The power switch of a toy aircraft sits inside the belly, and its short lever ends above a wall of the battery bay, where no finger can reach. This part carries the finger's 2 N to the lever from outside that wall. Measure from the lever's axis at mid-travel, on the upper face of the 1 mm belly cover. The lever is 2 x 2 mm, hangs to z = 1.3 and moves 1 mm each way along x; the switch's face is at z = 3.3. The cover has a slot 6.8 x 3.1 mm centred at (-1.1, 4.3), and the bay wall below it ends at y = 1.6. Inside, there is room from x = -9.4 to 5.2 and out to y = 6.7. Dust should stay out. 60,000 a year.

The finger and the lever are 4.3 mm apart sideways, so the part is a small slider with a socket on top and a knob below. It is moulded in ABS, parted at the slider's lower face, without slides in the tool.

The socket is 2.1 mm square inside with 1 mm walls and sits loose on the 2 mm lever. The cover and the switch shut the part in with 0.2 mm of play below and 0.15 mm above, where the socket's floor meets the lever's end, so it needs no clip. The knob is 3.6 x 2.2 mm and stands 2.6 mm out of the cover, clear of the bay wall.

The slider plate is 9.8 x 8.4 x 1.2 mm. Held square, it overlaps the slot by at least 0.4 mm at either end of travel, which guides the plate flat. But the finger pushes 4.3 mm to the side of the lever and twists the loose socket. A socket 2.2 mm square would twist by 6°, and at the end of travel a plate 9.4 mm long would then leave a wedge of nearly 0.3 mm open at the slot's end and let coarse dust in. The 2.1 mm socket halves the twist to 3°, and the 9.8 mm plate still overlaps the slot's end by 0.2 mm when twisted, which keeps coarse dust out, and has 0.1 mm to spare in the room inside. The knob's end is rounded by 0.4 mm for the finger.

The model, in CadQuery:

```python
"""Switch cap. The origin lies under the switch's lever, on the slider's lower face."""

import cadquery as cq

SEAM = 0.1
PLAY = 0.2
WALL, DRAFT = 1, 1
FRAME_FOOT = 21
BOARD_Z = 29
SWITCH_BODY = (8.6, 4.4, 4.7)
LEVER = (2, 2, 2)
SLIDER = (9.8, 8.4, 1.2)  # covers the slot even when the socket twists on the lever
KNOB = (3.6, 2.2, 3.8)
KNOB_AT = (-1.1, 4.3)


def block(x, y, length, width, start, end, taper=0, radius=0):
    """A drafted box that has its length and width at the height start."""
    outline = cq.Sketch().rect(length, width)
    if radius:
        outline = outline.vertices().fillet(radius)
    return (
        cq.Workplane("XY", origin=(x, y, start))
        .placeSketch(outline)
        .extrude(end - start, taper=taper)
    )


top, eye = BOARD_Z - SWITCH_BODY[2] - FRAME_FOOT - 2 * PLAY, [size + SEAM for size in LEVER[:2]]
cap = (
    block(KNOB_AT[0], SLIDER[1] / 2 - eye[1] / 2 - WALL - SEAM, *SLIDER[:2], 0, SLIDER[2], radius=0.8)
    .union(block(0, 0, eye[0] + 2 * WALL, eye[1] + 2 * WALL, SLIDER[2], top, DRAFT, 0.5))
    .cut(block(0, 0, *eye, WALL - SEAM / 2, top))  # loose on the lever; cover and switch shut the cap in
    .union(block(*KNOB_AT, *KNOB[:2], 0, -KNOB[2], 2 * DRAFT, 0.6))
    .faces("<Z")
    .edges()
    .fillet(0.4)
)

result = cap
```
